Users reach into our anaerobic chamber through bought sleeves that are strapped round a collar on the acrylic window. This note covers the left collar, 100 a year.

Datum is the port's centre on the window's outer face: x toward the chamber's middle, y up, z outward. The opening has 70 mm corner radii about (-22, 66), (65, -32) and (-39, -31), joined by outward arcs of 250 mm radius. Two ears of the window reach into it at the sides. Keep the whole outline free in front of the window: arms pass, and a locking bar, 214 x 38 mm, turns in it about the centre. The bar's knob and bolt reach z = 29 and should be shielded from knocks.

A hose fitting flushes the sleeve. It has an M10 x 1 thread, 10 mm long, and a 14 mm hexagon. It sits at the lower inner corner, z = 13, and points 35° below horizontal toward the middle. The strap needs about 20 mm beyond it.

The window is flat and free from y = -143 to 159. The joint must be gas-tight, and the collar is wiped daily with mild disinfectant.

A sleeve needs a rim that it cannot slip off, and the port needs its full opening. The bore therefore follows the opening's outline, without the ears, with a wall 12 mm thick outside it. The hose fitting's 10 mm thread ends inside that wall and does not reach the arm.

The collar is 50 mm high, so knob and bolt stay 21 mm below the rim. The last 8 mm form a bead that stands 4 mm proud, and the sleeve is strapped behind it. Between the fitting's hexagon and the bead, 21 mm remain for the strap. The rim's edges are rounded to 5 mm, since arms and sleeve rub there.

Acrylic can be cemented to the acrylic window, which makes a gas-tight joint without screws. The flat base gives a cement face 12 mm wide all round.

At 100 a year a mould would not pay, so the collar is routed from thick plate. Neck, bead and bore can all be cut from the base side, and the part is turned over to round the rim. The hose hole is drilled from the side.

The part in build123d (millimetres):

```python
"""Left collar. The sleeve is strapped on behind the bead."""

from math import cos, radians, sin
from build123d import *

PORT_CORNERS = [(-22, 66), (65, -32), (-39, -31)]
PORT_SIDE_R = 180
PORT_R, COLLAR_R, BEAD_R, COLLAR_H, BEAD_H, BEAD_ROUND = 70, 82, 86, 50, 8, 5
BARB_ANGLE = 35
BARB_Z = 13
CUT = Mode.SUBTRACT


def polar(r, angle):
    return Vector(r * cos(radians(angle)), r * sin(radians(angle)))


def port_edge(hand, corner, r, angle, z):
    """A place on a rounded corner of a port, z pointing away from the port."""
    at, out = Vector(PORT_CORNERS[corner]) + polar(r, angle), polar(1, angle)
    return Plane((hand * at.X, at.Y, z), x_dir=(0, 0, 1), z_dir=(hand * out.X, out.Y, 0)).location


def collar_barb(hand):
    return port_edge(hand, 1, COLLAR_R, -BARB_ANGLE, BARB_Z)


def pierce(where, d, reach=7):
    with Locations(*where):
        Cylinder(d / 2, 2 * reach, mode=CUT)


def port_outline(hand, r):
    corners = [(hand * x, y) for x, y in PORT_CORNERS][::-hand]
    with BuildSketch() as outline:
        with BuildLine():
            for a, b in zip(corners, corners[1:] + corners[:1]):
                RadiusArc(a, b, -PORT_SIDE_R)
        make_face()
        offset(amount=r)
    return outline.sketch


hand = 1

with BuildPart() as collar:
    with BuildSketch():
        add(port_outline(hand, COLLAR_R))
    extrude(amount=COLLAR_H)
    with BuildSketch(Plane.XY.offset(COLLAR_H)):
        add(port_outline(hand, BEAD_R))
    extrude(amount=-BEAD_H)
    with BuildSketch():
        add(port_outline(hand, PORT_R))
    extrude(amount=COLLAR_H, mode=CUT)
    fillet(collar.faces().sort_by(Axis.Z)[-1].edges(), BEAD_ROUND)
    pierce([collar_barb(hand)], 10, 15)  # M10 x 1

result = collar.part
```
